- Under a cabin roof, this duct gathers solder fume from two pipes and a blower's exhaust from a third, and leads them to one outlet.
- Datum: the outlet's axis and the roof sheet's underside.
- Outlet: a collar of 148.6 mm bore and 152.4 mm outside, reaching 30 mm down from the roof. Works extraction draws 400 m³/h there.
- Fume pipes: 76.2 mm outside, 72.4 mm bore, rising from below at 660 mm to either side.
- Exhaust pipe: 38.1 mm outside, 34.3 mm bore, 180 mm toward the front and 136 mm toward the joist.
- Frame: side beams, 76.2 mm high, with faces 908.8 mm from the axis at front and rear; a joist's face runs between them, 170 mm from the axis.
- A cable tray passes 76 mm below the roof.
- The three pipes and two hoods hang from the duct, about 14 kg.
- Warm air with some alcohol vapour. 60 a year.

Roof and beams already form a lid and two ends, so the duct need only be a floor with two sides.

I fold a channel from 1.52 mm DC01, 1,817.6 mm long, 340 mm wide and 72 mm deep. It fits between the side beams, which close its ends. One side lies along the joist. Welded to joist and beams, it carries the pipes' 14 kg without brackets, and is powder coated with the frame.

The depth follows from the collar, which leaves 72 - 1.5 - 30 = 40.5 mm above the floor. Round its rim that opens π x 148.6 x 40.5 = 18,900 mm², more than the collar's own 17,300 mm², so the air is not throttled there. The cable tray still passes below.

In the channel, half the flow moves at 0.0556 m³/s / 0.0237 m² = 2.3 m/s, which costs little suction.

The three holes in the floor match the pipes' bores. Each pipe's end thus butts against the sheet and is welded round.

CAD program (OpenSCAD, mm):

```openscad
// Fume duct. A channel: the roof closes its top, and the side beams its ends.
// It is drawn upside down: z = 0 is the floor's underside, 72 below the roof sheet, and z points down.
// The outlet's axis is at x = y = 0; x points to the rear, y to the joist.

$fn = 96;

T16 = 1.52;
T14 = 1.9;
WIDTH = 2060;
SKIN = WIDTH / 2;
SETBACK = 45;  // from the skin to the frame
BEAM = 76.2;
FRAME_Y = SKIN - SETBACK;
JOIST_LENGTH = 2 * (FRAME_Y - BEAM);
FUME_DUCT = [JOIST_LENGTH, 340, 72];
FUME_PIPE_D = 76.2;
FLUE_D = 38.1;
FLUE_AT = [4940, -180];
FASCIA_R = 5;
LANE_Y = 660;
CELL_W = 182;
CELL_GAP = 2;
INDEX = CELL_W + CELL_GAP;  // from one solar cell to the next
LAY_X = 5540;  // where the cells are laid, along the machine
LAMP_X = LAY_X - 4 * INDEX;  // the outlet's axis, along the machine
eps = 0.01;

// A rectangle that hangs from y = 0, with its two top corners round.
module round_top(w, h, r) {
    hull() {
        for (x = [-1, 1])
            translate([x * (w / 2 - r), -r]) circle(r);
        translate([-w / 2, -h]) square([w, h - r]);
    }
}

// The section of the bent sheet, open at the bottom; FASCIA_R is the inner radius.
module folded(t, w, h) {
    difference() {
        round_top(w, h, FASCIA_R + t);
        translate([0, -t]) round_top(w - 2 * t, h, FASCIA_R);
    }
}

// A hole through the duct's floor, which lies on top here.
module hole(d, at) {
    translate([at[0], at[1], -T16 - eps])
        cylinder(d = d, h = T16 + 2 * eps);
}

length = FUME_DUCT[0];
width = FUME_DUCT[1];
deep = FUME_DUCT[2];

difference() {
    rotate([90, 0, 90])
        linear_extrude(length, center = true)
            folded(T16, width, deep);
    for (x = [-LANE_Y, LANE_Y])
        hole(FUME_PIPE_D - 2 * T14, [x, 0]);
    hole(FLUE_D - 2 * T14, [FLUE_AT[1], FLUE_AT[0] - LAMP_X]);
}
```
